- The fixed pole piece of a breaker's short-circuit magnet. It draws the plunger in, stops it, and guides the striker rod that runs through it to the latch.
- Datum: the inner face of the yoke's front leg, on the axis. The leg is 1.2 mm thick and has a 4.1 mm hole; nothing may stand out beyond it.
- The plunger is 5.7 mm across with a 3 mm bore. At rest its face is at 8.5 mm, and it must travel 3.5 mm.
- The striker is 2 mm across and slides on the axis.
- The plunger's spring, 2.8 mm outside and 2.2 mm inside, stands on this part and presses with 1.9 N at rest.
- A plastic sleeve, 6.3 mm inside at its rim, comes over it from the plunger's side. Its rim stops at 0.9 mm, where this part must keep it from going further.
- Magnetic flux has to pass into the yoke's leg with little loss.
- Indoors, never serviced. 1,500,000 a year.

Flux, stop and guide all lie round one axis, so this is a small stepped body. Low-carbon steel carries the flux well and can be cold headed, with the bore pierced and almost no waste. Zinc keeps rust away.

- The end face is 5 mm above the yoke, which gives the plunger its 3.5 mm of travel.
- The body is 6.1 mm across, 0.1 mm clear of the sleeve all round at its rim, and covers the plunger's whole face.
- A collar 7 mm across and 0.8 mm thick lies on the yoke. Round the hole it touches 25 mm², about the same as the body's own section of π/4 x (6.1² - 2.2²) = 25 mm², so the flux isn't squeezed through the neck. It also stops the sleeve.
- The neck is 4 mm across and 1.2 mm long. It centres the core and ends flush with the leg.
- The bore is 2.2 mm. It guides the striker with 0.1 mm all round and leaves the spring a rim to stand on.

The model, in CadQuery:

```python
"""Core."""

import cadquery as cq

YOKE_T = 1.2
NECK_D, CORE_D, CORE_L, CORE_BORE, COLLAR_D, COLLAR_T = 4, 6.1, 5, 2.2, 7, 0.8
CORE = [(CORE_BORE / 2, -YOKE_T), (NECK_D / 2, -YOKE_T), (NECK_D / 2, 0), (COLLAR_D / 2, 0), (COLLAR_D / 2, COLLAR_T),
        (CORE_D / 2, COLLAR_T), (CORE_D / 2, CORE_L), (CORE_BORE / 2, CORE_L)]

result = cq.Workplane("XZ").polyline(CORE).close().revolve(360, (0, 0, 0), (0, 1, 0))
```
